- Purpose: spread a clamp lever's force over a plastic jaw pad that presses on a baking tray.
- Datum: the middle of the pad's upper face.
- Pad: 64 x 18 mm on top, with two M4 threads on its long axis, 20 mm each side of the datum. It wears and is replaced from above.
- Lever: an 8 mm plate on edge, welded across the middle of this part, its thickness along the pad's length.
- Force: up to 324 N, spread along the pad.
- Nothing may stand proud beside the lever where food could collect.
- Washed wet; 100 a year.

The lever touches only the middle 8 mm, so each half of the bar is a short cantilever. Half the force, 162 N, acts 12 mm beyond the lever's side: 1.9 N m. At 18 mm wide and 5 mm thick the section modulus is 75 mm³, which gives 26 MPa with no help from the pad. That is acceptable beside a weld in 5052-H32.

The outline repeats the pad's 64 x 18 mm with 2 mm corners, so there is no step between them. It is laser-cut, then drilled and countersunk in a jig.

Two 4.5 mm holes, 40 mm apart, take M4 screws from above. Countersinks of about 9 mm put the heads flush, and they clear the lever by 11 mm, so a worn pad comes off with the lever in place.

The model, in OpenSCAD:

```openscad
// Jaw bar.

$fn = 96;

CLEARANCE = 4.5;  // for an M4 screw
SUNK_HEAD = 2.24;  // a countersunk head, in thread diameters
PLATE = 5;
JAW_PAD = [64, 18];
JAW_SCREWS = 40;

thread = 4;
corner = 2;
eps = 0.5;

// A through hole down from z = 0; sink is the diameter of a 90 degree countersink.
module sunk_hole(d, depth, sink) {
    r = d / 2;
    rotate_extrude()
        polygon([
            [0, eps], [sink / 2, eps], [sink / 2, 0], [r, r - sink / 2],
            [r, -depth - eps], [0, -depth - eps]
        ]);
}

module bar() {
    offset(r = corner)
        square([JAW_PAD[0] - 2 * corner, JAW_PAD[1] - 2 * corner], center = true);
}

difference() {
    linear_extrude(height = PLATE)
        bar();
    for (x = [-JAW_SCREWS / 2, JAW_SCREWS / 2])
        translate([x, 0, PLATE])
            sunk_hole(CLEARANCE, PLATE, SUNK_HEAD * thread);
}
```
